Design the arm that turns a robot's driven front wheel when a tie rod pushes or pulls it. It bolts to the upright inboard face of the wheel's bearing housing, which has four M10 threads at 58 mm fore and aft and 20 mm above and below the axle. A reducer with a 90 mm square flange, its corners chamfered 5 mm, sits on the same face, centred on the axle, and is fitted first. The tie rod's ball joint stands on the arm 180 mm behind the axle, 12.5 mm inboard of the housing face; its seat is 12 mm above axle height, and an M12 screw enters from above. The rod's force reaches 3.1 kN, roughly square to the housing face. Wet concrete splashes it; 400 a year.

The reducer occupies the middle of the mounting face, so the arm's root is a frame around it. A 92 mm square window slips over the 90 mm flange, and all four screws share the steering moment.

The rod bends the arm across its thickness, so I mill it from 6061-T6 plate, 25 mm thick. The worst section is the pair of 18 mm strips above and below the window. With the moment falling evenly from the rear screws to the front ones, they see about 339 N m on 3,750 mm³, or 90 MPa, well below the alloy's yield of roughly 240 MPa.

Behind the frame the arm tapers from 128 to 24 mm high as the bending moment falls. The tip is tapped M12 through its full 24 mm, which gives the ball's screw a long thread in aluminium. Anodising guards against wet concrete only briefly, so the arm should be rinsed after work.

The part in CadQuery (millimetres):

```python
"""Steering arm. Its root is a frame round the reducer's flange, so that all four screws of the housing take the steering moment.

The origin lies on the axle at mid-thickness, 12.5 mm inboard of the housing face; x points up, y back to the tie rod.
"""

import cadquery as cq

CLEAR = {3: 3.4, 4: 4.5, 5: 5.5, 6: 6.6, 8: 9, 10: 11, 12: 13.5}  # ISO 273 medium
HOUSING_W = 140
HOUSING_SIDE = 64
REDUCER_SQUARE = 90
MOUNT_HOLES = [(x, y) for x in (-58, 58) for y in (-20, 20)]
STEER_ARM_L, STEER_ARM_T, STEER_ARM_TIP, STEER_ARM_H, STEER_ARM_WINDOW = 180, 25, 24, 128, (REDUCER_SQUARE + 2, 7.5)


def outline(points):
    """A closed sketch; a point's third number is its corner radius."""
    corners = [p[:2] for p in points]
    sketch = cq.Sketch().polygon(corners + corners[:1])
    for u, v, radius in (p for p in points if len(p) == 3):
        sketch = sketch.reset().vertices(cq.selectors.NearestToPointSelector((u, v, 0))).fillet(radius)
    return sketch.reset()


def mirrored(half):
    """An outline that is symmetric about its second axis, from its right half."""
    return half + [(-p[0], *p[1:]) for p in reversed(half)]


side, corner = STEER_ARM_WINDOW
half = [(HOUSING_SIDE / 2, -HOUSING_W / 2, 6), (STEER_ARM_H / 2, -50, 10), (STEER_ARM_H / 2, 50, 10), (HOUSING_SIDE / 2, 84, 30),
    (STEER_ARM_TIP / 2, STEER_ARM_L - 30, 30), (STEER_ARM_TIP / 2, STEER_ARM_L + 16, 4)]
window = cq.Workplane("XY").box(side, side, STEER_ARM_T).edges("|Z").fillet(corner)
arm = (
    cq.Workplane("XY")
    .placeSketch(outline(mirrored(half)))
    .extrude(STEER_ARM_T / 2, both=True)
    .cut(window)
    .faces(">Z")
    .workplane(origin=(0, 0, 0))
    .pushPoints([(y, x) for x, y in MOUNT_HOLES])
    .hole(CLEAR[10])
    .cut(cq.Workplane("YZ").center(STEER_ARM_L, 0).circle(12 / 2).extrude(STEER_ARM_TIP / 2, both=True))
)

result = arm
```
